- Needed: 200,000 a year, for the front of a small indoor toy aircraft.
- It holds a lamp that shows the child where the nose is, and looks like a lens housing.
- Datum, mm: the outer face of the body's front wall is z = 0, +z forward, on the lamp's axis.
- Wall: 0.9 thick, split in two halves that close from above and below on a round-ended opening 5.4 wide. The upper half ends 1.05 above the axis, the lower one 0.25 above it; from these edges both faces of the wall lean back 2°.
- Lamp: body 3.0 across with a domed tip at z = 2.8; rim 3.8 across and 1.0 thick, its back at z = -2.4. It is put in from behind, and its legs are soldered to a circuit board.
- That board has a notch 6.2 wide, reaching back to z = -2.5.
- Load: falls of 1 m. Flat walls are met by guards well ahead of it.

The two halves of the wall can trap a grooved piece, so the barrel needs no screw or glue. A 5.2 mm neck, 1.1 mm long, sits in the 5.4 mm opening with about 0.09 mm of play along the axis: 0.2 mm over the wall's thickness, less the 0.11 mm by which the wall leans back down to the flange's lower edge. The 6.6 mm front and a 5.9 mm flange behind are both too wide to pass.

I mould it in ABS and paint it. The mould opens along the axis, and two slides form the neck.

From behind, the lamp's rim enters a pocket about 4 mm across and stops on a shoulder at z = -1.4. The bore ahead of it tapers from 3.22 to 3.12 mm, which clears the 3.0 mm lamp and gives draft. The lamp's tip then stands 0.8 mm proud of the front.

The front is 2 mm long, with a 0.7 mm rounded edge and a shallow 4.6 mm recess round the lamp for the lens look. The flange fits the board's notch with 0.15 mm on each side.

CAD program (build123d, mm):

```python
"""Nose barrel. Along z, its shoulder on z = 0; the shells' front walls close in its neck."""

from build123d import *

NOSE_D, NOSE_L, NOSE_EDGE = 6.6, 2, 0.7
BEZEL_D, BEZEL_DEEP = 4.6, 0.3
NECK_D, NECK_L, FLANGE_D, FLANGE_T = 5.2, 1.1, 5.9, 1.1
LAMP_D, LAMP_L, LAMP_RIM_D, LAMP_RIM_T, LAMP_OUT = 3, 5.2, 3.8, 1, 0.8


def turned(profile):
    """A solid of revolution about z from (radius, z) or (radius, z, corner radius) points."""
    with BuildPart(mode=Mode.PRIVATE) as solid:
        with BuildSketch(Plane.XZ) as section:
            Polygon(*[p[:2] for p in profile], align=None)
            for r, z, corner in (p for p in profile if len(p) == 3):
                fillet(section.vertices().sort_by_distance((r, z, 0))[0], corner)
        revolve(axis=Axis.Z)
    return solid.part


def barrel_outside():
    back = -NECK_L - FLANGE_T
    return [(NOSE_D / 2, NOSE_L, NOSE_EDGE), (NOSE_D / 2, 0), (NECK_D / 2, 0), (NECK_D / 2, -NECK_L), (FLANGE_D / 2, -NECK_L), (FLANGE_D / 2, back, 0.3)]


def barrel_bore():
    back, shoulder = -NECK_L - FLANGE_T, NOSE_L + LAMP_OUT - LAMP_L + LAMP_RIM_T
    return [(LAMP_RIM_D / 2 + 0.1, back), (LAMP_RIM_D / 2 + 0.05, shoulder), (LAMP_D / 2 + 0.11, shoulder), (LAMP_D / 2 + 0.06, NOSE_L - BEZEL_DEEP),
            (BEZEL_D / 2 - BEZEL_DEEP, NOSE_L - BEZEL_DEEP), (BEZEL_D / 2, NOSE_L)]


with BuildPart() as barrel:
    add(turned(barrel_outside() + barrel_bore()))

result = barrel.part
```
